Design the turning column that carries a robotic lamp's arm on its base, 1,000 a year. Heights count from the end face of the driven spindle, whose 30 mm head has a 16 mm cable bore and four M3 threads on 11.5 mm radius. The base's top is 36 mm below; from it rise a fixed bearing tower, 44 mm across and up to -9.5 mm, and a 4 mm stop pin, 3.5 mm high at 27 mm radius and, while the arm faces -y, 67.5° from +x toward +y, which must end the turn just past 150° each way.

Two 9 mm thick arm plates stand with their inner faces 19 mm either side of the axis. Their round feet, 11.2 mm in radius, centre at +12 mm and take three M2.5 screws each on 6 mm radius; one plate can bring 6 N m. The arm swings from +30 mm up, and three cables of up to 3.4 mm leave the top and slide as it moves.

The column is round inside and out, so it is turned from 6061 bar, tapering from 62 mm at the foot to 50 mm at the top. Below, a 46 mm room clears the bearing tower by 1 mm all round. Above it a 30 mm seat centres the column on the spindle's head, and a 4 mm web takes the four M3 screws. Their heads lie inside a 29 mm bore, which also gives the cables room for slack. The bore's mouth has a 3 mm radius, so that they slide over it without chafing. At the web's own 16 mm cable hole, sharp edges would chafe the cables as their slack moves: both edges have a 0.5 mm radius, for which the screws' heads leave 11.5 - 2.75 - 8 = 0.75 mm.

The plates' seats are milled to the plates' own outline with 0.2 mm of play. At 6 N m each screw sees 6 / (3 x 0.006) = 333 N; should one slip, the seat's flanks stop the plate. At least 4.5 mm of wall is left for the threads. A groove in the foot, 4.5 mm wide and 3.5 mm deep, meets the pin at 154°.

CAD program (build123d, mm):

```python
"""Turret. z counts from the desk, 84 mm below the spindle's end face; the lamp faces -y."""

import math
from build123d import *

SHOULDER_Z = 127
CLEARANCE = {2: 2.4, 2.5: 2.9, 3: 3.4, 4: 4.5}
BASE_H = 48
TURRET_Z, TURRET_TOP, TURRET_R, TURRET_TOP_R = BASE_H + 0.5, 111, 31, 25
TURRET_ROOM_R, TURRET_ROOM_TOP, TURRET_WEB, TURRET_BORE_R, TURRET_SCREW_R = 23, 77, 4, 14.5, 11.5
TURRET_LIP = 3  # radius of the mouth over which the cables slide
TURRET_WEB_EDGE = 0.5  # radius on both edges of the web's cable hole; the screws' heads leave 0.75
SHELL_SCREW_R = 27
STOP_ANGLE = 67.5
STOP_SWING = 154
STOP_GROOVE = (4.5, 3.5)
SPINDLE_TOP = 84
SPINDLE_BORE = 16
SPINDLE_HEAD_D = 30
LARGE = dict(half=10, tail=28, screws=(14, 7), horn=17, circle=6)
SHOULDER_SCREWS = (90, 210, 330)
SHOULDER_M = 2.5  # thread of the arm plates' screws
PLATE_IN = 19
SHOULDER_SPAN = 31
SHOULDER_RADII = (12, 11.2)
SHOULDER_WAIST_R = 25
PLATE_PLAY = 0.2
UP, DOWN = (Align.CENTER, Align.CENTER, Align.MIN), (Align.CENTER, Align.CENTER, Align.MAX)
FLIP = Rot(180, 0, 0)


def polar(r, angles, about=(0, 0)):
    return [(about[0] + r * math.cos(math.radians(a)), about[1] + r * math.sin(math.radians(a))) for a in angles]


def level(z):
    return Plane.XY.offset(z)


def outline(corners, plane=Plane.XY):
    """A closed sketch through the corners, each rounded by its own radius."""
    turns = []
    for before, corner, after in zip(corners[-1:] + corners[:-1], corners, corners[1:] + corners[:1]):
        at, radius = Vector(corner[:2]), corner[2] if len(corner) > 2 else 0
        back, on = (Vector(before[:2]) - at).normalized(), (Vector(after[:2]) - at).normalized()
        half = math.radians(back.get_angle(on)) / 2
        reach = radius / math.tan(half)
        middle = at + (back + on).normalized() * (radius / math.sin(half) - radius) if radius else None
        turns.append((at + back * reach, middle, at + on * reach))
    with BuildSketch(plane) as sketch:
        with BuildLine():
            for (start, middle, end), following in zip(turns, turns[1:] + turns[:1]):
                if middle is not None:
                    ThreePointArc(start, middle, end)
                if (following[0] - end).length > 1e-6:
                    Line(end, following[0])
        make_face()
    return sketch.sketch


def section(corners):
    """Half the section of a round piece, as (radius, z)."""
    return outline(corners, Plane.XZ)


def arc_slot(radius, middle, swing, width, z):
    with BuildSketch(level(z)) as sketch:
        SlotArc(Edge.make_circle(radius, start_angle=middle - swing, end_angle=middle + swing), width)
    return sketch.sketch


TURRET_SCREWS = polar(TURRET_SCREW_R, range(45, 360, 90))


def turret_section():
    seat, web_top, bore = SPINDLE_HEAD_D / 2, SPINDLE_TOP + TURRET_WEB, SPINDLE_BORE / 2
    return dict(
        outside=[(TURRET_TOP_R - 0.5, TURRET_TOP), (TURRET_TOP_R, TURRET_TOP - 0.5), (TURRET_R, TURRET_Z)],
        below=[(TURRET_ROOM_R, TURRET_Z), (TURRET_ROOM_R, TURRET_ROOM_TOP), (seat + 0.5, TURRET_ROOM_TOP), (seat, TURRET_ROOM_TOP + 0.5), (seat, SPINDLE_TOP), (bore, SPINDLE_TOP, TURRET_WEB_EDGE)],
        above=[(bore, web_top, TURRET_WEB_EDGE), (TURRET_BORE_R, web_top), (TURRET_BORE_R, TURRET_TOP, TURRET_LIP)])


def stop_groove():
    """The groove's ends meet the stop pin a little past the turret's range."""
    return arc_slot(SHELL_SCREW_R, STOP_ANGLE, STOP_SWING - 0.5, STOP_GROOVE[0], TURRET_Z)


def link_place(origin, angle):
    """A link's frame: x along it, y forward, z along the joint's axis."""
    return Plane(origin, x_dir=(0, -math.sin(math.radians(angle)), math.cos(math.radians(angle))), z_dir=(1, 0, 0)).location


NEAR, FAR = FLIP * Pos(0, 0, PLATE_IN), Pos(0, 0, PLATE_IN)  # the driven plate and the idler's plate, in a link's frame
PLATE_SEATS = [link_place((0, 0, SHOULDER_Z), 0) * side for side in (NEAR, FAR)]
SHOULDER_FOOT_SCREWS = polar(LARGE["circle"], SHOULDER_SCREWS, (-SHOULDER_SPAN, 0))


def dog_bone(span, radii, waist):
    """Two bosses, at x = 0 and x = span, joined by hollow arcs."""
    first, second = radii
    x = ((first + waist) ** 2 - (second + waist) ** 2 + span ** 2) / (2 * span)
    centre, far, way = Vector(x, math.sqrt((first + waist) ** 2 - x * x)), Vector(span, 0), math.copysign(1, span)
    a, b = centre * (first / (first + waist)), far + (centre - far) * (second / (second + waist))
    with BuildSketch() as sketch:
        with BuildLine():
            ThreePointArc((a.X, -a.Y), (-way * first, 0), a)
            ThreePointArc((b.X, -b.Y), (span + way * second, 0), b)
            for side in (1, -1):
                ThreePointArc((a.X, side * a.Y), (x, side * (centre.Y - waist)), (b.X, side * b.Y))
        make_face()
    return sketch.sketch


def shoulder_outline(play=0):
    return dog_bone(-SHOULDER_SPAN, [r + play for r in SHOULDER_RADII], SHOULDER_WAIST_R - play)


with BuildPart() as turret:
    revolve(section(sum(turret_section().values(), [])))
    extrude(stop_groove(), STOP_GROOVE[1], dir=(0, 0, 1), mode=Mode.SUBTRACT)
    with Locations(level(SPINDLE_TOP)), Locations(TURRET_SCREWS):
        Cylinder(CLEARANCE[3] / 2, TURRET_WEB, align=UP, mode=Mode.SUBTRACT)
    for seat in PLATE_SEATS:
        extrude(seat * shoulder_outline(PLATE_PLAY), TURRET_R, dir=Plane(seat).z_dir, mode=Mode.SUBTRACT)
        with Locations(seat), Locations(SHOULDER_FOOT_SCREWS):
            Cylinder(SHOULDER_M / 2, PLATE_IN - TURRET_SCREW_R, align=DOWN, mode=Mode.SUBTRACT)

result = turret.part
```
